In the foot of a tower that empties robot vacuums, dusty air enters at the front and must reach an upright pipe at the side. Design the duct between them. Datum: the tower's centre on the floor, x to the right as seen from above with the front at -y.

A soft nozzle needs a spigot of about 32 × 24, corner radius 5, centred at x -32, z 37.5 and ending at y -99. The pipe, 36 outside and 33 inside, stands at x -82, y 0; its end is at z 54, on a ring seal 3 thick to be squeezed to 2. The baseplate's top at z 6 may close the duct from below. A partition lies at z 52, with a 40.7 hole round the pipe. A mains power board has its nearest corner at x -42, y -5. Suction reaches 14 kPa at about 20 l/s. 100,000 a year.

A closed bent tube can't be drawn from a mould, so I make a hood, open below, and weld it to the baseplate. It is injection moulded in ABS with 2 mm walls. One slide forms the spigot inside and out.

The hood starts 35 wide behind the spigot and sweeps diagonally to a round end of radius 21 about the pipe, clear of the board. Its roof lies against the partition at z 52. On it stands a collar, 40.4 across and 10 high, which passes the partition's hole and takes the pipe in a 36.3 bore. The roof there has a 30 mm opening, and the ledge round it carries the ring seal.

The spigot's passage is about 28 × 20 mm, so 20 l/s runs at some 35 m/s. The hood is wider and the air slows there, so lint settling is worth a test. At 14 kPa the 44 mm high walls see 0.014 × 44²/8 = 3.4 N mm per millimetre, about 5 MPa. Plain ABS beside mains parts still has to pass the glow-wire test.

The model, in FreeCAD:

```python
"""Suction elbow."""

import math
import FreeCAD as App
import Part
from FreeCAD import Vector

DRAFT = 0.6
TOWER_WALL = 3
THIN = 2
PORT_X = 32
PORT_Z = 37.5
SOLE_Z, PARTITION_Z = 3, 52
SOLE_TOP = SOLE_Z + TOWER_WALL
DUCT_FRONT = -84
SPIGOT_L = 15
SPIGOT_W = 32
SPIGOT_H = 24
RISER_AT = (-82, 0)
RISER_D = 36
RISER_SEAT = 10
RISER_BORE = 30


def rect(xs, ys, r):
    """The corner circles (x, y, r) of a rounded rectangle, anticlockwise."""
    x0, x1 = min(xs) + r, max(xs) - r
    y0, y1 = min(ys) + r, max(ys) - r
    return [(x0, y0, r), (x1, y0, r), (x1, y1, r), (x0, y1, r)]


def oblong(w, h, centre, r):
    x, y = centre
    return rect((x - w / 2, x + w / 2), (y - h / 2, y + h / 2), r)


def hull(circles, level, along="z"):
    """The taut outline round circles (x, y, r), given anticlockwise."""
    def on(circle, angle):
        u = circle[0] + circle[2] * math.cos(angle)
        v = circle[1] + circle[2] * math.sin(angle)
        return Vector(u, level, v) if along == "y" else Vector(u, v, level)
    pairs = list(zip(circles, circles[1:] + circles[:1]))
    leaves = [math.atan2(b[1] - a[1], b[0] - a[0]) - math.acos((a[2] - b[2]) / math.dist(a[:2], b[:2])) for a, b in pairs]
    edges = []
    for k, (a, b) in enumerate(pairs):
        sweep = (leaves[k] - leaves[k - 1]) % math.tau
        edges.append(Part.Arc(on(a, leaves[k - 1]), on(a, leaves[k - 1] + sweep / 2), on(a, leaves[k])).toShape())
        edges.append(Part.LineSegment(on(a, leaves[k]), on(b, leaves[k])).toShape())
    return Part.Wire(edges)


def prism(circles, start, end, draft=DRAFT, along="z"):
    """The hull of the circles from start to end, narrowing by the draft. It is drawn in (x, y) or (x, z)."""
    narrowing = abs(end - start) * math.tan(math.radians(draft))
    narrowed = [(x, y, r - narrowing) for x, y, r in circles]
    return Part.makeLoft([hull(circles, start, along), hull(narrowed, end, along)], True, True)


DUCT_HALF = SPIGOT_W / 2 + 1.5
SUCTION = (-PORT_X, RISER_AT, RISER_D / 2 + 3)


def duct_body(duct, inset, top):
    x, end, r = duct
    bend = DUCT_FRONT + DUCT_HALF + 1
    front = prism(rect((x - DUCT_HALF + inset, x + DUCT_HALF - inset), (DUCT_FRONT + inset, bend), 3.5 - inset), SOLE_TOP, top)
    return front.fuse(prism([(x, bend, DUCT_HALF - 0.5 - inset), (*end, r - inset)], SOLE_TOP, top)).removeSplitter()


def spigot_bore(x):
    return prism(oblong(SPIGOT_W - 3.4, SPIGOT_H - 3.4, (x, PORT_Z), r=3.3), DUCT_FRONT - SPIGOT_L, DUCT_FRONT + 4, along="y")


def duct_hood(duct):
    """A hood that is welded onto the soleplate, with a spigot for its nozzle."""
    spigot = prism(oblong(SPIGOT_W + 0.2, SPIGOT_H + 0.2, (duct[0], PORT_Z), r=5.1), DUCT_FRONT + 1.5, DUCT_FRONT - SPIGOT_L, 0.5, "y")
    hood = duct_body(duct, 0, PARTITION_Z).fuse(spigot).removeSplitter()
    return hood.cut(duct_body(duct, THIN, PARTITION_Z - THIN)).cut(spigot_bore(duct[0]))


seat_draft = RISER_SEAT * math.tan(math.radians(DRAFT))
seat_at = Vector(*RISER_AT, PARTITION_Z)
collar_r = (RISER_D + 4.4) / 2
socket_r = (RISER_D + 0.3) / 2

elbow = duct_hood(SUCTION)
elbow = elbow.fuse(Part.makeCone(collar_r, collar_r - seat_draft, RISER_SEAT, seat_at))
elbow = elbow.cut(Part.makeCone(socket_r - seat_draft, socket_r, RISER_SEAT, seat_at))
elbow = elbow.cut(Part.makeCylinder(RISER_BORE / 2, THIN, Vector(*RISER_AT, PARTITION_Z - THIN)))

result = elbow.removeSplitter()
Part.show(result)
```
